A hand plane's blade is set by a finger wheel that travels along a fixed stud and takes a forked lever with it. Design the wheel.

- Stud: M6 x 1, right-hand, 18.5 mm long, standing out to the rear from a flat face (the datum).
- Fork: two legs with round ends 5.6 mm across, centred on the stud's axis 10.2 mm behind the face. The legs are 9.4 mm apart inside and 15.2 mm outside. They rock about a pin 17.5 mm above the axis.
- Travel: about 3 mm each way from there. At most 0.1 mm of play at the fork.
- Thrust: 46 N while setting. A hard turn is 0.3 N·m.
- Room: 13 mm below the axis, and 31 mm behind the face to the handle, with space left for a fingertip.
- Bare hands and a dry workshop; 500 a year.

A fingertip has to turn this wheel against 46 N of thrust, and the fork must follow it with little play. Thread and fork friction take about 0.07 N·m, so a 21.6 mm rim needs only 6 to 7 N.

Free-cutting brass suits a piece that is turned, knurled and tapped from bar. The rim is 5 mm wide, with two straight-knurled bands and a groove between them. Its rear face is dished 1.2 mm deep.

The hub is 12.4 mm across. Its groove is 5.7 mm wide for the 5.6 mm fork ends, which gives the 0.1 mm of play. The groove's floor is 9 mm across: it clears the legs by 0.2 mm a side and leaves 1.5 mm of wall over the thread. The flanks overlap each leg by 1.5 mm.

The thread runs through nearly all of the 15 mm length, which steadies the wheel on its stud. Both ends have lead-ins.

The model, in FreeCAD:

```python
"""Depth wheel, turned about z. z = 0 is the rim's rear face, 20.65 mm behind the stud's flat face at mid-travel, and z runs forward to that face."""

import FreeCAD as App
import Part
from FreeCAD import Vector

STUD_D = 6
WHEEL_D, WHEEL_L, RIM_W, HUB_D, GROOVE_D, FLANGE_W, DISH_D, DISH_DEPTH = 21.6, 15, 5, 12.4, 9, 1.7, 19.2, 1.2
KNURL_TEETH, KNURL_DEPTH, BAND_GAP, BAND_DEPTH, LEAD_IN = 112, 0.25, 0.7, 0.8, 0.6  # straight knurl, DIN 82 RAA 0.6
BALL_D = 5.6
GROOVE_PLAY = 0.1
GROOVE_AT = WHEEL_L - FLANGE_W - BALL_D - GROOVE_PLAY
CHAMFER = 0.4

r, hub, groove, bore, c = WHEEL_D / 2, HUB_D / 2, GROOVE_D / 2, STUD_D / 2, CHAMFER
band, flange = (RIM_W - BAND_GAP) / 2, WHEEL_L - FLANGE_W

profile = [
    (bore, DISH_DEPTH + LEAD_IN), (bore + LEAD_IN, DISH_DEPTH), (DISH_D / 2 - DISH_DEPTH, DISH_DEPTH), (DISH_D / 2, 0), (r - c, 0), (r, c),
    (r, band), (r - BAND_DEPTH, band), (r - BAND_DEPTH, RIM_W - band), (r, RIM_W - band), (r, RIM_W - c), (r - c, RIM_W),
    (hub, RIM_W), (hub, GROOVE_AT), (groove, GROOVE_AT), (groove, flange), (hub, flange), (hub, WHEEL_L - c), (hub - c, WHEEL_L),
    (bore + LEAD_IN, WHEEL_L), (bore, WHEEL_L - LEAD_IN),
]
points = [Vector(x, 0, z) for x, z in profile]
wheel = Part.Face(Part.makePolygon(points + points[:1])).revolve(Vector(0, 0, 0), Vector(0, 0, 1), 360)
dish_edges = [
    e for e in wheel.Edges
    if isinstance(e.Curve, Part.Circle) and abs(e.Curve.Radius - (DISH_D / 2 - DISH_DEPTH)) < 1e-4
]
wheel = wheel.makeFillet(2, dish_edges)

# turn the seam into a knurl groove, so that it splits no tooth
wheel = wheel.rotated(Vector(0, 0, 0), Vector(0, 0, 1), 90 / KNURL_TEETH)

# straight knurl on both bands
d = KNURL_DEPTH
diamond = Part.makePolygon([Vector(r + d, 0, 0), Vector(r, d, 0), Vector(r - d, 0, 0), Vector(r, -d, 0), Vector(r + d, 0, 0)])
cutter = Part.Face(diamond).extrude(Vector(0, 0, RIM_W))
knurl = [
    cutter.rotated(Vector(0, 0, 0), Vector(0, 0, 1), (180 + 360 * i) / KNURL_TEETH)
    for i in range(KNURL_TEETH)
]

result = wheel.cut(knurl)
Part.show(result)
```
